Please design the flange that closes the top of a 25 mm air cylinder and guides its rod. Datum: cylinder axis at the body's top face, Z up.

The bore is full size below Z −3.5. Above it is a pocket 22 mm square with R2.5 corners and its floor at Z −2. Rails lie on the top face beyond Y ±7.5 and can hold the flange down. A mechanism needs the strip Y ±6 free above Z −3.

The rod is 7.96 mm. It runs in a bought bush 8 x 11 x 4 mm with an 8 x 1.2 O-ring; a 23 x 1 O-ring seals the bore. Air enters through the bore wall at Z −6.1.

The piston's hub rests at Z −13.7 and must stop on the flange after 4.3 mm. Its rim stands 3.1 mm higher, round a 15.5 mm dish.

Air at 8 bar lifts the flange with 353 N; the piston can strike with 393 N. Quantity: 1,500 a year.

No screws are needed, because the rails can hold the flange down. Two ears, the remains of a 21.8 mm square, reach up to Z 0 under the rails. Their corners stand out past the bore, rest in the pocket and stop the flange turning. They are 1.9 mm high in a 2 mm pocket, so the rails still seat on the body.

The rim ends at Z −5.8, where a 0.3 mm chamfer leaves the air inlet open, and carries the outer O-ring with 20% squeeze. A 14 mm nose goes down to Z −9.4. It fits inside the piston's dish and stops the hub after exactly 4.3 mm.

The bush is pressed in from above until level with Z −3. It also closes the rod seal's groove, so that groove is a plain counterbore.

All of this is round except the ears, so the flange is turned from aluminium 6061-T6, then milled and anodised.

CAD program (CadQuery, mm):

```python
"""Sealing flange."""

import cadquery as cq
from math import hypot

STROKE = 4.3  # of the piston
LEAD_IN = 0.3
BORE_D, BORE_DEPTH = 25, 18.5
RECESS_W = 12
RECESS_DEPTH = 3
EAR_W, EAR_DEPTH, EAR_R = 22, 2, 2.5  # square pocket whose corners seat and key the flange
HUB_H = 4.8
FLANGE_PLAY, FLANGE_RIM_Z, FLANGE_NOSE_D = 0.1, -5.8, 14
EAR_PLAY, EAR_FLOAT = 0.2, 0.1  # beside and under the ears, so that they never lift the rails
FLANGE_GROOVE_D = 23.4
FLANGE_GROOVE_W = 1.3
FLANGE_SEAL_Z = -4.4
BUSH_D, BUSH_L, PRESS = 11, 4, 0.02
ROD_GROOVE_D = 10
ROD_GROOVE_W = 1.6
ROD_HOLE_D = 8.2
FLANGE_D = BORE_D - FLANGE_PLAY
FLANGE_H = BORE_DEPTH - HUB_H - STROKE
EAR_H = EAR_DEPTH - EAR_FLOAT
EAR_BLANK_D = 2 * (hypot(EAR_W / 2 - EAR_R, EAR_W / 2 - EAR_R) + EAR_R)

# Closes the bore; its two ears reach up to z = 0, where the air holds them against the rails
flange = (
    cq.Workplane("XY")
    .circle(FLANGE_D / 2)
    .extrude(FLANGE_RIM_Z)
    .faces("<Z")
    .chamfer(LEAD_IN)
    .union(cq.Workplane("XY").circle(FLANGE_NOSE_D / 2).extrude(-FLANGE_H))
    .union(cq.Workplane("XY").circle(EAR_BLANK_D / 2).extrude(-EAR_H))
)

# All above the recess floor goes but the ears
recess_floor = cq.Workplane("XY", origin=(0, 0, -RECESS_DEPTH))
ear_square = (
    recess_floor.rect(EAR_W - EAR_PLAY, EAR_W - EAR_PLAY)
    .extrude(RECESS_DEPTH)
    .edges("|Z")
    .fillet(EAR_R)
)
waste = (
    recess_floor.circle(EAR_BLANK_D)
    .extrude(RECESS_DEPTH)
    .cut(ear_square)
    .union(recess_floor.rect(EAR_BLANK_D, RECESS_W).extrude(RECESS_DEPTH))
)
flange = flange.cut(waste)

# Seat of the bush, with the rod's seal under it, and the groove for the rim's seal
flange = (
    flange.copyWorkplane(recess_floor)
    .pushPoints([(0, 0)])
    .cskHole(BUSH_D - PRESS, BUSH_D - PRESS + 2 * LEAD_IN, 90, depth=BUSH_L)
    .copyWorkplane(recess_floor)
    .pushPoints([(0, 0)])
    .cboreHole(ROD_HOLE_D, ROD_GROOVE_D, BUSH_L + ROD_GROOVE_W)
)
rim_groove = (
    cq.Workplane("XY", origin=(0, 0, FLANGE_SEAL_Z - FLANGE_GROOVE_W / 2))
    .circle(EAR_BLANK_D / 2)
    .circle(FLANGE_GROOVE_D / 2)
    .extrude(FLANGE_GROOVE_W)
)

result = flange.cut(rim_groove)
```
